Six fuse holders stand side by side at 17.8 mm. Design the conductor that joins their upper terminals and hands the sum to one cable.

Each holder brings up to 15 A. Its terminal opens in the top face, 7 mm wide and 2.5 mm high, and accepts 14 mm of depth. The 25 mm² cable has an M6 ring lug and carries 90 A; no holder terminal may carry more than its own string.

Take the front face of the inserted contacts as datum. An earthed steel plate lies 40 mm behind it, and bare live metal must keep 8 mm away from that. An insulating cover is held on the conductor by two nylon M3 screws, 35.6 mm either side of the middle and 13 mm behind the datum.

500 V DC, inside a sealed box that runs 30 K above the air. 4,000 a year.

This is a comb of ETP copper, 1.5 mm thick, laser cut with all six teeth bent in one stroke. It is tinned so that the contacts stay sound in the heat.

A tooth is 5 mm wide: 7.5 mm² at 15 A is 2 A/mm². It enters the terminal by 13 mm. The spine lies over the holders and reaches 26 mm back, which leaves 14 mm to the earthed plate.

The sum must not leave through a tooth, where 90 A would be 12 A/mm². A 6 mm hole in the spine takes a pressed-in stud, in line with the fourth tooth. From there three strings lie on one side and two on the other, so the spine carries at most 45 A. Between the teeth it has 22 x 1.5 = 33 mm², which gives 1.4 A/mm².

The cover's M3 holes are tapped straight into the sheet. Three turns are enough for nylon screws that only hold a cover.

CAD program (CadQuery, mm):

```python
"""Comb busbar. The spine lies on z = 0 and reaches back toward the wall; the teeth point down into the fuse holders."""

import cadquery as cq

STUD = 6
STRINGS = 6
MODULE = 17.8
COMB = 1.5
COMB_SPINE = 26
TOOTH = 5
TOOTH_LENGTH = 13
FEED = (MODULE / 2, 17.5)  # the stud that takes the summed current off the spine, over the fourth holder
COVER_SCREWS = 4 * MODULE
SMALL_SCREW = 3
COVER_FIXINGS = [(s * COVER_SCREWS / 2, COMB_SPINE / 2) for s in (-1, 1)]

# Section of a bent strip, with an inner bend radius of COMB
comb = (
    cq.Workplane("YZ")
    .moveTo(0, -TOOTH_LENGTH - COMB)
    .lineTo(0, -COMB)
    .tangentArcPoint((2 * COMB, COMB), relative=False)
    .lineTo(COMB_SPINE, COMB)
    .lineTo(COMB_SPINE, 0)
    .lineTo(2 * COMB, 0)
    .tangentArcPoint((COMB, -COMB), relative=False)
    .lineTo(COMB, -TOOTH_LENGTH - COMB)
    .close()
    .extrude(((STRINGS - 1) * MODULE + TOOTH) / 2, both=True)
)

# Gaps between the teeth
gaps = (
    cq.Workplane("XY", origin=(0, 0, -2 * TOOTH_LENGTH))
    .rarray(MODULE, 1, STRINGS - 1, 1)
    .rect(MODULE - TOOTH, 5 * COMB)
    .extrude(2 * TOOTH_LENGTH + COMB)
)

# Holes in the spine
feed_hole = cq.Workplane("XY").pushPoints([FEED]).circle(STUD / 2).extrude(COMB)
cover_holes = cq.Workplane("XY").pushPoints(COVER_FIXINGS).circle(SMALL_SCREW / 2).extrude(COMB)

result = comb.cut(gaps).cut(feed_hole).cut(cover_holes)
```
